- Joins a small servo motor, its strain wave reducer and the wrist body of a robot, and closes the grease room between motor and reducer.
- Datum: the wrist's front face, x = 0, forward +x.
- Wrist: bore 58 H7, 5 mm deep; eight M3 threads on a 65 mm circle; face 75 mm across.
- Motor behind: face at x −4, pilot 30 × 2.5, four M4 screws from behind on a 46 mm circle; an oil seal on its shaft keeps grease out of it.
- Reducer in front: seats at x 8 on its 75 mm flange, with a pilot of 56 × 3 behind that; eight M3 screws pass through to the wrist.
- The motor's shaft drives the reducer directly, so both pilots must be in line within 0.02 mm.
- Peak output torque 23 N m.
- The wrist body is earthed through this part, from the motor's bare flange.
- No grease may reach the motor, and no mist the wrist.
- Made 300 times a year.

In line within 0.02 mm means cutting both seats in one chucking, so this is a turned ring. Aluminium 6061-T6 keeps the wrist light, and anodising protects its edge, which stays in the open. Anodising also insulates, so the faces against the motor and the wrist must be masked and stay bare: the wrist's earth passes there.

The 30 mm motor bore and the 56 mm reducer recess share one axis. The recess is 3.2 mm deep for a pilot of 3, so the reducer seats on its flange alone and can't rock.

Three O-rings close the joints. The one at the motor, 1.5 mm thick, lies in a groove 1.15 deep. The one at the reducer has a groove 1 mm deep and bridges the 0.2 mm gap, which squeezes it by a fifth. A 1 mm ring on the outer pilot seals the wrist.

The motor's M4 are tapped right through 8.8 mm of metal. Their screws are set with thread lock, which stops mist that creeps in under the reducer's flange. Eight M3 at 3.5 kN grip 8 × 3.5 × 0.12 × 32.5 = 109 N m against 23.

A 5 mm notch in the rim takes a zeroing key.

The part in build123d (millimetres):

```python
"""J6 motor flange. Its axis is z, forward +z; the wrist's front face, x = 0 in the brief, is at z = 42."""

import math
from dataclasses import dataclass
from build123d import *

WORLD = Location()
STOCK = 3  # on cast faces that are machined
ZERO_KEY = 5
PITCH = {3: 0.5, 4: 0.7, 5: 0.8, 6: 1, 8: 1.25, 10: 1.5, 12: 1.75}
TAP_DRILL = {3: 2.5, 4: 3.3, 5: 4.2, 6: 5, 8: 6.8, 10: 8.5, 12: 10.2}
CLEAR = {3: 3.4, 4: 4.5, 5: 5.5, 6: 6.6, 8: 9, 10: 11, 12: 13.5}
DRILL_POINT = 140
ACROSS = {"X": ((1, 0, 0), (0, 1, 0), (0, 0, 1)), "Y": ((0, 1, 0), (1, 0, 0), (0, 0, 1)), "Z": ((0, 0, 1), (1, 0, 0), (0, 1, 0))}


def face(way, level, spot=(0, 0)):
    """A place on the face at that level, with z looking out of it; spot holds the two other coordinates."""
    normal, u, v = map(Vector, ACROSS[way[1]])
    return Location(Plane(normal * level + u * spot[0] + v * spot[1], x_dir=u, z_dir=normal * (1 if way[0] == "+" else -1)))


def polar(radius, angle, centre=(0, 0)):
    return centre[0] + radius * math.cos(math.radians(angle)), centre[1] + radius * math.sin(math.radians(angle))


def ring(pcd, count, start=0, centre=(0, 0)):
    return [polar(pcd / 2, start + 360 * k / count, centre) for k in range(count)]


def spun(profile):
    """A solid of revolution about z from (diameter, z) corners."""
    return Solid.revolve(Face(Wire.make_polygon([(d / 2, 0, z) for d, z in profile])), 360, Axis.Z)


@dataclass
class Feature:
    way: str  # the side that it is cut from
    level: float
    spots: list

    frame = WORLD

    def on(self, frame):
        self.frame = frame
        return self

    def places(self, lift=0):
        return [self.frame * face(self.way, self.level, spot) * Pos(0, 0, lift) for spot in self.spots]


@dataclass
class Holes(Feature):
    """Drilled, tapped or reamed holes, depth below level; sink is a counterbore (diameter, height) above it."""
    d: float
    depth: float
    kind: str = "drill"
    through: bool = True
    sink: tuple = None
    fine: float = None  # pitch, if it isn't the coarse one

    @property
    def pitch(self):
        return self.fine or PITCH[self.d]

    @property
    def drill(self):
        return {"drill": self.d, "tap": self.d - self.fine if self.fine else TAP_DRILL.get(self.d), "ream": round(self.d - 0.2, 1)}[self.kind]

    @property
    def drill_depth(self):
        return self.depth + (0 if self.through else 2.5 * self.pitch if self.kind == "tap" else 1)

    def cutter(self):
        top = [(0, self.sink[1]), self.sink, (self.sink[0], 0), (self.d, 0)] if self.sink else [(0, 0), (self.d, 0)]
        if self.through:
            return spun([*top, (self.d, -self.depth), (0, -self.depth)])
        tip = self.drill_depth + self.drill / 2 / math.tan(math.radians(DRILL_POINT / 2))
        step = [(self.d, -self.depth), (self.drill, -self.depth)] if self.drill != self.d else []
        return spun([*top, *step, (self.drill, -self.drill_depth), (0, -tip)])


def tapped(way, level, spots, size, depth, through=False, sink=None):
    return Holes(way, level, spots, size, depth, "tap", through, sink)


@dataclass
class Flat(Feature):
    """A milled face, round (diameter,) or oblong (length, width, corner); all within height above it is taken away."""
    size: tuple
    height: float = STOCK + 1

    def cutter(self):
        if len(self.size) == 1:
            return Solid.make_cylinder(self.size[0] / 2, self.height)
        outline = Face.make_rect(*self.size[:2])
        return Solid.extrude(outline.fillet_2d(self.size[2], outline.vertices()) if self.size[2:] else outline, (0, 0, self.height))


def zero_notch(way, level, spot, size, height):
    """One of two notches across a joint: at the axis's zero the gauge key goes into both."""
    return Flat(way, level, [spot], (*size, 2), height)


@dataclass
class Groove(Feature):
    """A face groove for an O-ring."""
    d: float
    width: float = 3
    depth: float = 1.5
    cord: float = 2

    @property
    def o_ring(self):
        return self.d - self.cord, self.cord

    def ring_place(self):
        return self.places(self.cord / 2 - self.depth)[0]

    def cutter(self):
        return spun([(self.d - self.width, 0), (self.d + self.width, 0), (self.d + self.width, -self.depth), (self.d - self.width, -self.depth)])


def machine(*features):
    for feature in features:
        cutter = feature.cutter()
        with Locations(*feature.places()):
            add(cutter, mode=Mode.SUBTRACT)


@dataclass(frozen=True)
class Motor:
    """AC servo motor, its shaft shortened to order. Its flange face is z = 0 and its shaft points up."""
    rating: str
    frame: float
    flange: float
    pilot: tuple  # diameter, height
    pcd: float
    screw: int
    body: float  # across flats
    ends: tuple  # winding, brake and encoder cap, behind the flange face
    cap: float
    shaft: tuple  # diameter, length
    key: float
    end_thread: int
    rotor: tuple  # diameter, length
    sockets: tuple  # power and encoder, behind the flange face
    plug: tuple  # diameter, height
    grams: tuple  # stator, rotor, brake, encoder


MOTOR_40 = Motor("100 W, 0.32 N m, 6000 rpm top, brake 0.32 N m", 40, 5, (30, 2.5), 46, 4, 40, (52, 76, 96), 31, (8, 20), 3, 3, (20, 34), (30, 45), (11, 14), (310, 110, 140, 40))


@dataclass(frozen=True)
class Wave:
    """Strain wave unit with its own crossed roller bearing. The output face is z = 0; depths run down from it."""
    rating: str
    size: int
    ratio: int
    od: float
    body: float
    proud: float  # the output stands out of the housing
    flange: tuple
    end: float
    output: tuple  # diameter, thickness, bore
    case_bolts: tuple  # circle, count, thread, first angle
    output_bolts: tuple  # circle, count, thread, first angle
    grams: tuple  # housing, output, input


WAVE_J6 = Wave("unit size 14 with Oldham hub, 80 to 1, 7.8 N m, crossed roller bearing for 74 N m", 14, 80, 75, 56, 3, (11, 25), 28, (45, 9, 8.4), (65, 8, 3, 22.5), (34, 8, 3, 22.5), (370, 110, 40))
NOSE_D = 75
NOSE_X = 42
J6_PLATE_T, J6_PILOT, J6_MOTOR_X = 8, 58, 38
J6_FACE = NOSE_X + J6_PLATE_T + WAVE_J6.flange[1]
J6_RELIEF = 0.2  # behind the reducer's pilot, so that the reducer seats on its flange alone
J6_FLOOR = J6_FACE - WAVE_J6.end - J6_RELIEF
WRIST_J6_HOLES = tapped("+X", NOSE_X, ring(*WAVE_J6.case_bolts[:2], 22.5), 3, 9)
J6_CASE_HOLES = Holes("+Z", NOSE_X + J6_PLATE_T, WRIST_J6_HOLES.spots, CLEAR[3], J6_PLATE_T)
J6_MOTOR_HOLES = tapped("+Z", J6_FLOOR, ring(MOTOR_40.pcd, 4, 45), 4, J6_FLOOR - J6_MOTOR_X, True)
J6_GROOVES = [Groove(way, level, [(0, 0)], 35.5, 2.5, depth, 1.5) for way, level, depth in (("-Z", J6_MOTOR_X, 1.15), ("+Z", J6_FLOOR, 1))]  # against motor and reducer
J6_PILOT_GROOVE = (J6_MOTOR_X + 1.5, 1.3, 56.4)  # for O-ring 56 x 1: z, width, root
J6_ZERO = zero_notch("+Z", NOSE_X + 3, (0, NOSE_D / 2), (ZERO_KEY, 6), J6_PLATE_T - 3)


def revolved(profile):
    with BuildSketch(Plane.XZ) as section:
        Polygon(*[(d / 2, z) for d, z in profile], align=None)
    return section.sketch


def turned(section):
    """The half section of a piece from its outside and its bore, both listed from the bottom up."""
    return revolved([*section[0], *section[1][::-1]])


def ring_groove(z, width, root, d):
    return revolved([(root, z), (d + 1, z), (d + 1, z + width), (root, z + width)])


J6_PLATE_FRONT = NOSE_X + J6_PLATE_T
J6_FLANGE_SECTION = (
    [(J6_PILOT - 1.03, J6_MOTOR_X), (J6_PILOT - 0.03, J6_MOTOR_X + 0.5), (J6_PILOT - 0.03, NOSE_X), (NOSE_D, NOSE_X), (NOSE_D, J6_PLATE_FRONT)],
    [(MOTOR_40.pilot[0] + 1, J6_MOTOR_X), (MOTOR_40.pilot[0], J6_MOTOR_X + 0.5), (MOTOR_40.pilot[0], J6_MOTOR_HOLES.level), (WAVE_J6.body, J6_MOTOR_HOLES.level), (WAVE_J6.body, J6_PLATE_FRONT - 0.5), (WAVE_J6.body + 1, J6_PLATE_FRONT)])

with BuildPart() as flange:
    revolve(turned(J6_FLANGE_SECTION), Axis.Z)
    revolve(ring_groove(*J6_PILOT_GROOVE, J6_PILOT), Axis.Z, mode=Mode.SUBTRACT)
    machine(J6_CASE_HOLES, J6_MOTOR_HOLES, *J6_GROOVES, J6_ZERO)

result = flange.part
```
